Exhaust from our diffusion pump leaves through a KF10 port above a condenser drum. This part is the port and also the riser that feeds the drum. Gas must pass through the drum on its way out, and oil caught there must drain back down.

Heights are from the centreline of the horizontal arm below:

- Arm: 20 mm tube with a 12 mm hole in its top.
- Drum: lies level, centred at 34.5, 42.4 mm outside and 39.2 inside, with 14 mm holes top and bottom for the riser. A 1 mm plate across its middle has a 14.5 mm hole for the riser and is open only at the drum's two ends.
- Port face: 64. KF10: 30 mm outside, 3 mm rim, back at 15°, recess 12.2 × 2.5 mm.

Vacuum inside, 1 bar outside. The drum, arm and riser are joined in a vacuum furnace. Make 400 a year.

One turned piece serves as port, riser and gas diverter, so no joint is needed between the flange and its neck. It is 304L, for the slow cooling in the furnace.

The 13.9 mm neck drops through the drum's holes with 0.05 mm a side for braze. Its shoulder lands on top of the arm and sets the port's height. Below it, an 11.9 mm spigot enters the arm by 4 mm.

The neck is bored 10 mm from both ends, leaving a 20 mm plug at the drum's middle. Gas must therefore leave through two 8.5 mm side holes below the plate, go round the plate's ends and return through two more above it. Each pair has 113 mm², more than the bore's 79. The holes point along the drum, toward its ends.

The lower holes reach to within 0.35 mm of the drum's floor, so very little oil is held back. The seal recess and rim follow KF10.

The model, in FreeCAD:

```python
"""Backing flange. Its neck runs through the drum as the riser, and stands on the arm. Gas leaves it under the baffle and comes back above.
Z = 0 lies 131 mm below the arm's centreline; X runs along the drum."""

from math import radians, tan

import FreeCAD as App
import Part
from FreeCAD import Vector

EDGE = 0.3  # chamfer on turned edges
BRAZE_GAP = 0.05
BULGE_R = 63.5
ARM_Z = 131
ARM_D = 20
DRUM_Z = 165.5
DRUM_D = 42.4
RISER_D, RISER_SOCKET, RISER_SPIGOT_L = 14, 12, 4
RISER_PORT_D, RISER_PORT_PITCH, RISER_PLUG_L = 8.5, 30, 20  # inside the drum
KF_Z = 195  # backing flange: KF10 (ISO 2861)
KF_D, KF_RIM, KF_TAPER, KF_RECESS, KF_RECESS_DEEP, KF_BORE = 30, 3, 15, 12.2, 2.5, 10

rim, neck, spigot = KF_D / 2, RISER_D / 2 - BRAZE_GAP, RISER_SOCKET / 2 - BRAZE_GAP
back, foot = KF_Z - KF_RIM, ARM_Z + ARM_D / 2
end = foot - RISER_SPIGOT_L

corners = [
    (KF_RECESS / 2, KF_Z),
    (rim - EDGE, KF_Z),
    (rim, KF_Z - EDGE),
    (rim, back),
    (neck, back - (rim - neck) * tan(radians(KF_TAPER))),
    (neck, foot),
    (spigot, foot),
    (spigot, end + EDGE),
    (spigot - EDGE, end),
    (0, end),
    (0, KF_Z - KF_RECESS_DEEP),
    (KF_RECESS / 2, KF_Z - KF_RECESS_DEEP),
]
section = Part.Face(Part.makePolygon([Vector(r, 0, z) for r, z in corners + corners[:1]]))
part = section.revolve(Vector(0, 0, 0), Vector(0, 0, 1), 360)

for way in (1, -1):
    bore = Part.makeCylinder(KF_BORE / 2, DRUM_D, Vector(0, 0, DRUM_Z + way * RISER_PLUG_L / 2), Vector(0, 0, way))
    port = Part.makeCylinder(RISER_PORT_D / 2, 2 * BULGE_R,
                             Vector(-BULGE_R, 0, DRUM_Z + way * RISER_PORT_PITCH / 2), Vector(1, 0, 0))
    part = part.cut(bore).cut(port)

result = part
Part.show(result)
```
